- Bearing for the swinging link that hangs a log grapple under its carriage.
- The link's hub is 198 mm long, with a 60 mm seat bored in from each end; one bush goes into each seat.
- The pin is hardened and ground, 49.95 mm in diameter.
- Grease enters the hub at its middle, where at least 50 mm of length must stay free as a store.
- Slow swinging, up to 45 degrees each way, all day.
- The hub carries up to 51 kN, shared by the two bushes.
- Rain, mud and bark; greased by hand on site.
- Six a year.

Slow swinging under load, with grease and dirt, suits a plain bronze bush on a hard pin: the bush wears, and it is the cheap part to change.

I make it 70 mm long. Two of them leave 198 − 140 = 58 mm in the hub for grease. Each carries 25.5 kN, so the pressure is 25,500 / (70 × 50) = 7.3 MPa, modest for phosphor bronze.

The outside is 60.08 mm, a press fit in the seat. Pressing closes the bore by most of that 0.08 mm, so I bore it to 50.15 mm. About 0.12 mm of play on the pin is left for the grease.

It is turned from tube. The 0.8 mm chamfers at both ends start it into the hub and guide the pin in.

The model, in FreeCAD:

```python
"""Link bush."""

import FreeCAD as App
import Part
from FreeCAD import Vector

HANGER_PIN = 50
BUSH_L = 70
BUSH_GRIP = 0.08
BUSH_PLAY = 0.15


def turned(profile):
    """A round piece from its half section (radius, z)."""
    points = [Vector(r, 0, z) for r, z in profile]
    face = Part.Face(Part.makePolygon(points + points[:1]))
    return face.revolve(Vector(0, 0, 0), Vector(0, 0, 1), 360)


def sleeve(outside, inside, length, edge=0.8):
    """The half section of a tube from z = 0, chamfered at all four edges."""
    r, s = outside / 2, inside / 2
    return [(s + edge, 0), (r - edge, 0), (r, edge), (r, length - edge), (r - edge, length), (s + edge, length), (s, length - edge), (s, edge)]


LINK_BUSH = 60


def make_link_bush():
    return turned(sleeve(LINK_BUSH + BUSH_GRIP, HANGER_PIN + BUSH_PLAY, BUSH_L))


result = make_link_bush()
Part.show(result)
```
